A mains-powered disc heater, 90 mm across and 3 mm thick, sits on the outside of a small round vacuum door, with a screw head 2.2 mm high at its centre. This part keeps hands off it and holds the cable gland for its lead. The door's face is 140 mm across and has four M4 threads on a 126 mm circle, at 45° to the line from its centre to the hinge. The M12 gland sits 36 mm from the centre, toward the hinge; its tail is 6 mm long and its nut 15 mm across flats. A knob 36 mm across stands 90 mm from the centre. When the door swings wide open this part is what meets the cabinet, so keep it low. The door reaches 175 °C. Annual need: 25.

A round cup with a brim covers the heater and screws straight to the door. Spinning makes it from one 1 mm disc of 304 over a simple former, with no welded seam. A press die could not be paid for by 25 pieces a year.

The cup is 108 mm outside and 20 mm high. That leaves 16 mm over the heater, so the gland's tail fits and the lead can turn. The brim is 138 mm across, inside the door's edge and 3 mm short of the knob. Its bend has a 3 mm radius, which leaves flat metal under the four screw heads.

The holes are 4.5 mm for the screws and 12.5 mm for the gland. They are drilled in a jig after spinning, because spinning would pull them out of shape.

The model, in FreeCAD:

```python
"""Door shield. The door's face is z = 0 and the cup stands out toward -z; x points to the hinge."""

import FreeCAD as App
import Part
from FreeCAD import Vector
from math import cos, radians, sin

DOOR_D = 140
SHIELD_D, SHIELD_H, SHIELD_T, SHIELD_BEND, SHIELD_PCD = 108, 20, 1, 3, 126
DOOR_LEAD_AT = (36, 0)
DOOR_LEAD_HOLE = 12.5
CLEAR = {3: 3.4, 4: 4.5, 5: 5.5, 6: 6.6, 8: 9, 12: 13}


def bolt_circle(d, count, start=45):
    return [(d / 2 * cos(radians(start + 360 * k / count)), d / 2 * sin(radians(start + 360 * k / count))) for k in range(count)]


def holes(d, z0, z1, centres=((0, 0),)):
    return [Part.makeCylinder(d / 2, z1 - z0, Vector(x, y, z0)) for x, y in centres]


def line(x0, z0, x1, z1):
    return Part.makeLine(Vector(x0, 0, z0), Vector(x1, 0, z1))


def bend(x, z, radius, start, end):
    """A bend in the XZ plane about (x, z), between two angles."""
    points = [Vector(x + radius * cos(radians(a)), 0, z + radius * sin(radians(a))) for a in (start, (start + end) / 2, end)]
    return Part.Arc(*points).toShape()


# The section of the bent sheet, as (radius, z)
outer_r = SHIELD_BEND + SHIELD_T
wall_r = SHIELD_D / 2
rim_r = DOOR_D / 2 - 1
low_x, low_z = wall_r - outer_r, -SHIELD_H + outer_r
high_x, high_z = wall_r + SHIELD_BEND, -outer_r

section = Part.Wire([
    line(0, -SHIELD_H, low_x, -SHIELD_H),
    bend(low_x, low_z, outer_r, -90, 0),
    line(wall_r, low_z, wall_r, high_z),
    bend(high_x, high_z, SHIELD_BEND, 180, 90),
    line(high_x, -SHIELD_T, rim_r, -SHIELD_T),
    line(rim_r, -SHIELD_T, rim_r, 0),
    line(rim_r, 0, high_x, 0),
    bend(high_x, high_z, outer_r, 90, 180),
    line(wall_r - SHIELD_T, high_z, wall_r - SHIELD_T, low_z),
    bend(low_x, low_z, SHIELD_BEND, 0, -90),
    line(low_x, SHIELD_T - SHIELD_H, 0, SHIELD_T - SHIELD_H),
    line(0, SHIELD_T - SHIELD_H, 0, -SHIELD_H),
])

shield = Part.Face(section).revolve(Vector(0, 0, 0), Vector(0, 0, 1), 360)
shield = shield.cut(holes(CLEAR[4], -SHIELD_T, 0, bolt_circle(SHIELD_PCD, 4)))
shield = shield.cut(holes(DOOR_LEAD_HOLE, -SHIELD_H, SHIELD_T - SHIELD_H, [DOOR_LEAD_AT]))

result = shield
Part.show(result)
```
